Oil in a transformer swells as it warms and needs a vessel above the tank to swell into. Design that vessel's barrel; its two ends are made to suit.

- Datum: the barrel's level axis and mid-length; left is minus.
- The ends stand at -700 and +700 mm.
- Connections on top: a neck of 88.9 mm at 0 and a boss of 36 mm at -595.
- Connections below: an oil pipe of 60.3 mm at +122 and a boss of 36 mm at -650.
- One more 36 mm boss at -250, to the rear and 45 degrees up.
- 3,050 litres of oil swing through 110 K. An inflatable cell inside lies on the oil and needs some room of its own.
- Full vacuum during filling.
- Two legs cradle it from below at ±409 mm.
- Outdoors; 40 a year.

The oil swells by 3,050 × 0.00075 × 110 = 250 litres. In a length of 1,400 mm a bore of 480 mm would just hold that, with nothing left for the cell's folds or for sludge. I choose 600 mm, which gives 396 litres.

A round barrel is the natural form under vacuum, and one plate rolled and welded makes it without tooling. S235 of 5 mm is enough. A perfect tube of 610 x 5 mm and this length would buckle at about 14 bar outside pressure, against 1 bar, and that margin covers an imperfect roundness and the holes.

The five openings take pipes and bosses that are set in and welded round. A hole of exactly the outside diameter of its pipe or boss would leave no play, and a pipe of 88.9 mm may come 0.9 mm over size. So I make each hole 1.5 mm larger: 90.4 mm for the neck, 61.8 mm for the oil pipe and 37.5 mm for the three bosses. The two upper ones on the centre line reach the highest point, where air collects. The sump boss is at the lowest line, near the left end, away from the oil pipe.

CAD program (CadQuery, mm):

```python
"""Conservator shell. Along z, with y up."""

import cadquery as cq

HEADER_D = 88.9
CONS_D = 610
CONS_WALL = 5
CONS_L = 1400
CONS_VENT_X = -595
CONS_SUMP_X = -650
BOSS_D = 36
EQUALISER_AT = (45, -250)
DN50_D = 60.3
RUN_X = 122
PORT_PLAY = 1.5  # on the diameter, as a pipe may come 1% over size
CONS_PORTS = ((90, 0, HEADER_D), (90, CONS_VENT_X, BOSS_D), (-90, CONS_SUMP_X, BOSS_D), (-90, RUN_X, DN50_D), (*EQUALISER_AT, BOSS_D))  # angle, place along the shell, diameter of the pipe or boss


def radial(angle, z, diameter, length):
    """A cylinder from the shell's axis, looking outward."""
    return (
        cq.Workplane("YZ", origin=(0, 0, z))
        .circle(diameter / 2)
        .extrude(length)
        .rotate((0, 0, 0), (0, 0, 1), angle)
    )


part = (
    cq.Workplane("XY")
    .circle(CONS_D / 2)
    .circle(CONS_D / 2 - CONS_WALL)
    .extrude(CONS_L / 2, both=True)
)
for angle, z, diameter in CONS_PORTS:
    part = part.cut(radial(angle, z, diameter + PORT_PLAY, CONS_D))

result = part
```
